This piece holds two batteries and the power electronics low in a survey boat. The datum is midway between the batteries, at the piece's underside, with x aft.

1. Each battery is 380 x 150 x 170 mm and weighs 15 kg. They lie side by side along the boat, with 4 mm of squeezed sponge between and outside them. Loads double in a snatch.
2. It rests on two ledges, 74 to 104 mm off centre. M6 screws go down at x = ±216 and ±238, 87 mm off centre; those at ±216 also hold the feet of the straps over the batteries.
3. Nine electrical units, 1.9 kg in all, face forward behind the batteries on M5 screws. They need 290 mm of width, from 30 to 250 mm up.
4. A bulkhead stands at x = 330. Keep within 160 mm of centre, where rubber cable combs stand beside the batteries.
5. Shaft coupling pin and hose stems come up ahead of x = -200, within 65 mm of centre.
6. Bilge air is salty.
7. 40 a year.

Batteries and electronics can share one sheet, which saves a joint and lets the power gear be wired on the bench. I cut it from 3 mm 5052-H32, which bends without cracking and stands salt air, and anodise it.

The base is 568 mm long. Its aft end turns up as a panel 255 mm high and 306 mm wide. The panel's gear at 2 g pulls 37 N about 130 mm up, which gives some 10 MPa at the bend, so it needs no gussets. Sides 44 mm high stand 156 mm off centre inside, exactly two batteries and their sponge.

Each battery's middle lies 77 mm off centre, over a ledge, so the base hardly bends. That allows three windows of 90 x 130 mm, which save weight. A notch 136 mm wide and 62 mm deep in the front edge clears pin and stems. The panel's holes are 6.4 mm, for pressed-in nuts.

The part in build123d (millimetres):

```python
"""Battery tray. Its aft end is bent up as the panel for the power gear.
Drawn in the boat's coordinates: the brief's datum lies at (1620, 0, 290)."""

from build123d import *

TRAY_Z = 290
TRAY_X = (1360, 1928)
BATTERY = (380, 150, 170)
BATTERY_X = 1620
SHEET_T = 3
TRAY_HALF = 159
TRAY_SIDE = 44
PANEL_TOP = 545
CUSHION_GAP = 4
TRAY_NOTCH = (62, 136)  # over the shaft's pin and the cooler's stems
TRAY_WINDOW, TRAY_WINDOW_PITCH = (90, 130), 115
RAIL_Y = 87
TRAY_SCREW = 238
POWER_GEAR = {"controller": ((130, 90, 44), (0, 370, 0)), "contactor": ((56, 50, 50), (-118, 482, 90)), "fuse": ((70, 30, 28), (-50, 482, 90)),
              "converter": ((80, 70, 32), (100, 482, 90)), "charge fuse": ((50, 24, 24), (-17, 482, 90)), "charge diode": ((50, 26, 24), (17, 482, 90)),
              "pump fuse": ((50, 20, 20), (47, 482, 90)), "converter fuse": ((50, 20, 20), (-79, 482, 90)), "coolant pump": ((60, 46, 44), (115, 365, 90))}
SIDES = (-1, 1)


def facing(at, normal, along=(1, 0, 0)):
    normal = Vector(normal).normalized()
    return Plane(at, x_dir=Vector(along) - normal * normal.dot(Vector(along)), z_dir=normal).location


def grid(at, dx, dy, nx=2, ny=2):
    return [at * Pos(dx * (i - (nx - 1) / 2), dy * (j - (ny - 1) / 2)) for i in range(nx) for j in range(ny)]


def on_panel(name):
    y, z, turn = POWER_GEAR[name][1]
    return facing((TRAY_X[1] - SHEET_T, y, z), (-1, 0, 0), (0, 1, 0)) * Rot(0, 0, turn)


def ears(at, size):
    return grid(at, size[0] + 16, 0, 2, 1)


def panel_screws():
    return [ear for name, (size, _) in POWER_GEAR.items() for ear in ears(on_panel(name), size)]


STRAP_SCREW = BATTERY[0] / 2 + CUSHION_GAP + 22
TRAY_FIXINGS, STRAP_FIXINGS = [[Pos(BATTERY_X + end * u, side * RAIL_Y, TRAY_Z + SHEET_T) for side in SIDES for end in SIDES] for u in (TRAY_SCREW, STRAP_SCREW)]


def band(points, t, r, plane=Plane.XY):
    """The section of a sheet t thick that is bent along a middle line, to an inside radius r or to one for each bend."""
    p = [complex(*q) for q in points]
    ways = [(b - a) / abs(b - a) for a, b in zip(p, p[1:])]
    out = [1j * t * (u + v) / abs(u + v) ** 2 for u, v in zip(ways[:1] + ways, ways + ways[-1:])]
    with BuildSketch(plane) as section:
        Polygon(*[(q.real, q.imag) for q in [a - o for a, o in zip(p, out)] + [a + o for a, o in zip(p, out)][::-1]], align=None)
        for a, o, u, v, bend in zip(p[1:], out[1:], ways, ways[1:], r if isinstance(r, list) else [r] * len(p)):
            inner = o if (v / u).imag > 0 else -o
            for q, radius in ((a + inner, bend), (a - inner, bend + t)):
                fillet(vertices().sort_by_distance((q.real, q.imag))[0], radius)
    return section.sketch


def drills(holes, reach=12):
    """Cutters for holes (places, diameter), each through the wall at its place."""
    return [Solid.make_cylinder(d / 2, 2 * reach, Plane(at * Pos(0, 0, -reach))) for places, d in holes for at in places]


t, (x0, x1) = SHEET_T, TRAY_X
z, mid = TRAY_Z + t / 2, TRAY_HALF - t / 2
with BuildPart() as tray:
    extrude(band([(x0, z), (x1 - t / 2, z), (x1 - t / 2, PANEL_TOP)], t, t, Plane.XZ), TRAY_HALF - 2 * t, both=True)
    extrude(band([(-mid, TRAY_Z + TRAY_SIDE), (-mid, z), (mid, z), (mid, TRAY_Z + TRAY_SIDE)], t, t, Plane.YZ.offset(BATTERY_X)), BATTERY[0] / 2, both=True)
    with BuildSketch(Plane.XY.offset(TRAY_Z)):
        with Locations((x0, 0)):
            RectangleRounded(2 * TRAY_NOTCH[0], TRAY_NOTCH[1], 12)
        with Locations((BATTERY_X, 0)), GridLocations(TRAY_WINDOW_PITCH, 0, 3, 1):
            RectangleRounded(*TRAY_WINDOW, 12)
    extrude(amount=t, mode=Mode.SUBTRACT)
    add(drills([(TRAY_FIXINGS + STRAP_FIXINGS, 6.6), (panel_screws(), 6.4)]), mode=Mode.SUBTRACT)

result = tray.part
```
